Design the output gear of a robot hand's larger joint drive, which turns the motion through 90° and slows it 2.25 times, at 0.78 N m for seconds and 1.0 N m when the overload clutch slips. Its mate is a straight bevel pinion with 12 teeth of module 0.5, 2.1 mm long, 20° pressure angle and a profile shift of +0.3; both axes cross at the datum. Along the gear's own shaft from there, the shaft is 6.38 mm thick up to 3.2 mm, then has a square collar of 6.54 mm with 1.5 mm corner radii up to 4.2 mm, a bearing of 10 mm outside diameter starts at 4.3 mm, and the greased housing leaves a room of 14.3 mm diameter from 1.75 to 5.1 mm; 4,500 are needed a year.

Twelve teeth times 2.25 gives 27, with a shift of −0.3 to match the pinion. At overload the teeth carry 1.0 N m / 5.79 mm, about 173 N, so the gear is 16MnCr5, case-hardened. Cutting thousands of small bevel gears singly is slow; metal injection moulding forms teeth and square together, and only the bore is ground.

The 6.4 mm bore centres the gear on the shaft. Behind it a 6.6 mm square recess, 0.9 mm deep, fits over the collar: its flats take the torque and its floor sets the gear's place. No key or pin is needed, and a bond takes up the play.

The outside diameter is 13.8 mm. The rim runs back to 4.9 mm, which leaves about 0.9 mm of solid metal behind the tooth gaps. The hub ends at 4.1 mm inside a 10.4 mm hollow, so the bearing's end fits in with 0.2 mm to spare.

CAD program (build123d, mm):

```python
"""Large bevel gear. It is drawn about z, which is the module's x: along the gear's shaft, from the point where both axes cross."""

import math
from dataclasses import dataclass
from build123d import *

@dataclass(frozen=True)
class Size:
    """A module's origin lies on the cross shaft, which runs along x; the motor lies along z and the driver board toward +y."""

    name: str
    front: float
    back: float
    nose: float  # head, beyond the shaft
    front_r: float
    back_r: float
    face: float  # shoulder for the reducer
    cap: tuple  # diameter of the bearing cap's seat, and x of its shoulder
    room: tuple  # diameter of the gear room, and x of its floor
    gear_module: float
    tooth_length: float
    gear: tuple  # x of the gear's face, of the floor of its square recess, of its hub's back and of its rim's back
    dog: tuple  # the shaft's square collar in that recess: width and corner radius
    passage: tuple  # diameter of the pinion's room, and z of its floor
    bush: tuple  # for the pinion's nose: bore and outside
    bearing: tuple  # bore, outside, width
    magnet: float
    magnet_h: float
    square: float  # the drive on each end of the shaft
    holes: tuple  # z of the tapped holes in both sides
    rated: float
    peak: float
    slip: float  # torque on the reducer's ring at which the overload clutch lets go
    waves: int  # of that clutch's ring

    @property
    def tail(self):
        return self.face + DRIVE_LENGTH

    @property
    def middle(self):
        """Diameter of the shaft between magnet and collar."""
        return self.bearing[0] + SHAFT_STEP

    @property
    def far_bearing(self):
        """x of the shoulder for the bearing behind the magnet."""
        return MAGNET_X - self.magnet_h - RUNNING_GAP

    @property
    def coil_room(self):
        """Diameter of the room for the flexible circuit's coil, and x of its floor, on which the far bearing's shield lies."""
        return self.bearing[1] + COIL_STEP, self.far_bearing - self.bearing[2] - SHIELD_GAP


MR106 = (6, 10, 2.5)
LARGE = Size("Large", front=8, back=8, nose=7.9, front_r=7.2, back_r=6.5, face=9.1, cap=(14.7, 5.1), room=(14.3, 1.75), gear_module=0.5, tooth_length=2.1,
             gear=(1.95, 3.2, 4.1, 4.9), dog=(6.6, 1.5), passage=(7.4, 4.55), bush=(2, 2.5), bearing=MR106, magnet=9, magnet_h=1, square=4.5, holes=(7, 17.7), rated=0.26, peak=0.78, slip=0.45, waves=14)
MAGNET_X = -1.7
RUNNING_GAP = 0.15
COIL_STEP = 0.6
SHIELD_GAP = 0.1
SHAFT_STEP = 0.4
SQUARE_R = 0.5
PINION_TEETH, GEAR_TEETH, PRESSURE_ANGLE, PROFILE_SHIFT, BACKLASH = 12, 27, 20, 0.3, 0.025
DRIVE_LENGTH = 11.1
PLANES = {"X": Plane.YZ, "Y": Plane.XZ, "Z": Plane.XY}  # sketches are drawn in (y, z), (x, z) and (x, y)
CUT = Mode.SUBTRACT


def outline(*corners):
    """A closed sketch through corners (u, v) or (u, v, radius)."""
    points, runs = [Vector(c[0], c[1]) for c in corners], []
    for k, here in enumerate(points):
        back, ahead = (points[k - 1] - here).normalized(), (points[(k + 1) % len(points)] - here).normalized()
        radius, half = corners[k][2] if len(corners[k]) > 2 else 0, math.radians(back.get_angle(ahead)) / 2
        reach = radius / math.tan(half)
        crown = here + (back + ahead).normalized() * (radius / math.sin(half) - radius) if radius else None
        runs.append((here + back * reach, crown, here + ahead * reach))
    edges = []
    for (start, crown, end), (following, _, _) in zip(runs, runs[1:] + runs[:1]):
        if crown is not None:
            edges.append(Edge.make_three_point_arc(start, crown, end))
        if (following - end).length > 1e-6:
            edges.append(Edge.make_line(end, following))
    return Face(Wire(edges))


def box(u0, u1, v0, v1, radius=0):
    return outline((u0, v0, radius), (u1, v0, radius), (u1, v1, radius), (u0, v1, radius))


def disc(diameter, u=0, v=0):
    return Face(Wire.make_circle(diameter / 2, Plane((u, v, 0))))


def on(axis, level, sketch):
    """The sketch, laid square to an axis at that level."""
    return PLANES[axis].offset(-level if axis == "Y" else level) * sketch


def prism(axis, start, end, *sketches, mode=Mode.ADD):
    """Extrudes sketches along an axis from one level to another."""
    way = [math.copysign(axis == a, end - start) for a in "XYZ"]
    return extrude([on(axis, start, s) for s in sketches], abs(end - start), dir=way, mode=mode)


def turned(*corners, mode=Mode.ADD):
    """Revolves an outline of (radius, z) about z."""
    return revolve(on("Y", 0, outline(*corners)), Axis.Z, mode=mode)


def drill(axis, start, end, diameter, *spots):
    prism(axis, start, end, *(disc(diameter, *spot) for spot in spots), mode=CUT)


def square(width, u=0, v=0, radius=SQUARE_R):
    return box(u - width / 2, u + width / 2, v - width / 2, v + width / 2, radius)


def bevel_cones(size, teeth, shift):
    """Cone distance, and the pitch, tip and root angles in radians."""
    m = size.gear_module
    distance = m * math.hypot(PINION_TEETH, GEAR_TEETH) / 2
    pitch = math.asin(m * teeth / 2 / distance)
    return distance, pitch, pitch + math.atan(m * (1 + shift) / distance), pitch - math.atan(m * (1.25 - shift) / distance)


def bevel_gaps(size, teeth, shift, near, far):
    """The tooth gaps of a straight bevel wheel with spherical involute flanks; the apex is the origin."""
    _, pitch, tip, root = bevel_cones(size, teeth, shift)
    alpha = math.radians(PRESSURE_ANGLE)
    base = math.asin(math.sin(pitch) * math.cos(alpha))

    def involute(cone):
        return math.acos(math.cos(cone) / math.cos(base)) / math.sin(base) - math.acos(math.tan(base) / math.tan(cone)) if cone > base else 0

    def flank(cone, side, z):
        half = (math.pi / 2 - 2 * shift * math.tan(alpha) + BACKLASH / size.gear_module) / teeth - involute(pitch) + involute(cone)
        return Vector(z * math.tan(cone) * math.cos(half), side * z * math.tan(cone) * math.sin(half), z)

    def section(z):
        cones = (root, (root + tip) / 2, tip + 0.01)
        left, right = [flank(c, 1, z) for c in cones], [flank(c, -1, z) for c in reversed(cones)]
        mouth = Edge.make_three_point_arc(left[-1], Vector(z * math.tan(cones[-1]), 0, z), right[0])
        return Wire([Edge.make_three_point_arc(*left), mouth, Edge.make_three_point_arc(*right), Edge.make_line(right[-1], left[0])])

    gap = Solid.make_loft([section(near), section(far)], ruled=True)
    return [gap.rotate(Axis.Z, 360 * k / teeth) for k in range(teeth)]


def tooth_tips(size, teeth, shift):
    """(radius, z) of a tooth's tip at the toe and at the heel."""
    distance, _, tip, _ = bevel_cones(size, teeth, shift)
    return [(reach * math.sin(tip), reach * math.cos(tip)) for reach in (distance - size.tooth_length, distance)]


def gear_back(size):
    """(radius, z) over the gear's back, from the rim inward: the large one's hub is set back for its bearing."""
    _, _, hub, rim = size.gear
    step = size.bearing[1] / 2 + 0.2
    return [(tooth_tips(size, GEAR_TEETH, -PROFILE_SHIFT)[1][0], rim), *([(step + 0.3, rim), (step, hub)] if rim > hub else []), (0, hub)]


size = LARGE
stock = 0

toe, heel = tooth_tips(size, GEAR_TEETH, -PROFILE_SHIFT)
face, floor, hub, rim = size.gear
with BuildPart() as part:
    turned((0, face), (toe[0] - 0.35, face), toe, heel, *gear_back(size))
    add(bevel_gaps(size, GEAR_TEETH, -PROFILE_SHIFT, 1, rim), mode=CUT)
    prism("Z", floor, hub, square(size.dog[0], radius=size.dog[1]), mode=CUT)
    drill("Z", face, floor, size.middle - 2 * stock, (0, 0))

result = part.part
```
